Grip on wet grass and banks, with no punctures, is what this tyre gives a robotic mower; it rolls at 310 mm outside diameter, carries shocks of 480 N and passes 25 N m. Measured inward from the rim's outer face, it sits behind a lip 218 mm across and 4 mm thick, on a barrel that tapers from 209 mm there to 206.6 mm at its end at 126 mm, with a bead 2.5 mm high that is steep at 50 mm and ramps away from 53 to 60 mm, and twenty notches, 20 mm deep, in the barrel's inner end, which widen from 10.4 mm at their floor to 11.1 mm at the mouth. It may reach 145 mm inward, and 800 are needed a year.

The tyre must bend without air, so it is moulded in natural rubber as two rings joined by a sidewall and by twenty webs 4 mm thick. The cells between them open to the inner side, where a tapered core can draw out. The tread ring is 6 to 8 mm thick under the blocks.

Its bore is 1.5 mm smaller than the barrel on each side, so it grips by stretch. A groove fits over the rim's bead and stops the tyre from walking off. Torque doesn't rely on friction: twenty lugs, which widen from 10 mm to 11 mm at the tyre's inner face, fill the rim's notches with 0.2 mm of play a side. Each takes about 25 / 0.103 / 20 = 12 N, and each lies under a web.

For grip there are nine staggered rows of forty blocks, 5 mm high. Their sides lean by 22 degrees, so that they shed grass and leave the mould. The tyre is 132 mm wide. A fine rib runs round the outer sidewall.

CAD program (CadQuery, mm):

```python
"""Tyre."""

import cadquery as cq

RIM_R, RIM_LIP = 109, 4
RIM_WIDTH = 126
BARREL_R = (104.5, 103.3)               # outside, at the lip and at the inner end
RIM_BEAD = [(0, -50), (2.5, -50), (2.5, -53), (0, -60)]     # (rise, z): the tyre rides up its ramp, and its shoulder keeps the tyre on
TYRE_GRIP, TYRE_LUG = 1.5, (10, 20)     # stretch a side; width and depth of the lugs that carry the torque
TYRE_R, TYRE_WIDTH, KNOB_HIGH = 155, 132, 5
TYRE_KNOBS, TYRE_ROWS, TYRE_WEBS = 40, 9, 20
TYRE_RING = [(133, -1), (133.6, -0.2), (135, -0.2), (135.6, -1)]        # fine rib round the sidewall


def turned(points, rounds=None):
    """The outline (radius, z), turned about z; rounds gives the radius at some of its corners, by their number."""
    outline = cq.Sketch().polygon([*points, points[0]])
    for k, radius in (rounds or {}).items():
        corner = cq.selectors.NearestToPointSelector((*points[k], 0))
        outline = outline.reset().vertices(corner).fillet(radius)
    return cq.Workplane("XZ").placeSketch(outline.reset()).revolve(360, (0, 0, 0), (0, 1, 0))


def tyre_lugs(play):
    """They lie in notches of the barrel's inner end, one under each of the tyre's webs."""
    half, top = TYRE_LUG[0] / 2 + play, TYRE_LUG[1] - RIM_WIDTH + play
    lug = (
        cq.Workplane("YZ", origin=(BARREL_R[1] - 4, 0, 0))
        .polyline([(-half - 0.5, -TYRE_WIDTH - 1), (half + 0.5, -TYRE_WIDTH - 1), (half, top), (-half, top)])
        .close()
        .extrude(7)
        .val()
    )
    return cq.Workplane("XY").newObject(
        [lug.moved(cq.Location((0, 0, 0), (0, 0, 1), k * 360 / TYRE_WEBS)) for k in range(TYRE_WEBS)]
    )


def bead(less=0):
    """The bead's outline on the tapered barrel, or on a bore that is so much smaller."""
    taper = (BARREL_R[0] - BARREL_R[1]) / (RIM_WIDTH - RIM_LIP)
    return [(BARREL_R[0] + taper * (z + RIM_LIP) + rise - less, z) for rise, z in RIM_BEAD]


def tyre_carcass():
    r = TYRE_R - KNOB_HIGH
    return turned([(0, -RIM_LIP), (RIM_R + 0.5, -RIM_LIP), (RIM_R + 2, -1), *TYRE_RING, (r - 9, -1), (r, -6), (r, -TYRE_WIDTH), (0, -TYRE_WIDTH)], {3 + len(TYRE_RING): 10})


def tread():
    """The blocks of the tread, in staggered rows."""
    knob = (
        cq.Workplane("YZ", origin=(TYRE_R - KNOB_HIGH - 1, 0, 0))
        .rect(13, 11)
        .extrude(KNOB_HIGH + 1, taper=22)
        .val()
    )
    pitch = (TYRE_WIDTH - 20) / (TYRE_ROWS - 1)
    return cq.Workplane("XY").newObject([
        knob.moved(cq.Location((0, 0, -13 - row * pitch), (0, 0, 1), (k + row % 2 / 2) * 360 / TYRE_KNOBS))
        for row in range(TYRE_ROWS)
        for k in range(TYRE_KNOBS)
    ])


def tyre_bore():
    """Smaller than the rim's barrel, over which it is stretched, with a groove for the bead"""
    bore = turned([(0, -TYRE_WIDTH), (BARREL_R[1] - TYRE_GRIP, -TYRE_WIDTH), *bead(TYRE_GRIP)[::-1], (BARREL_R[0] - TYRE_GRIP, 1 - RIM_LIP), (0, 1 - RIM_LIP)])
    return bore.cut(tyre_lugs(0))


def tyre_cells():
    """They are open to the inner side"""
    room = turned([(106.5, -TYRE_WIDTH - 1), (144, -TYRE_WIDTH - 1), (142, -7), (109, -7)], {2: 4, 3: 3})
    webs = cq.Workplane("XY").polarArray(125, 0, 360, TYRE_WEBS).box(50, 4, 2 * TYRE_WIDTH + 10)
    return room.cut(webs)


def make_tyre():
    return tyre_carcass().cut(tyre_bore()).cut(tyre_cells()).union(tread(), clean=False)


result = make_tyre()
```
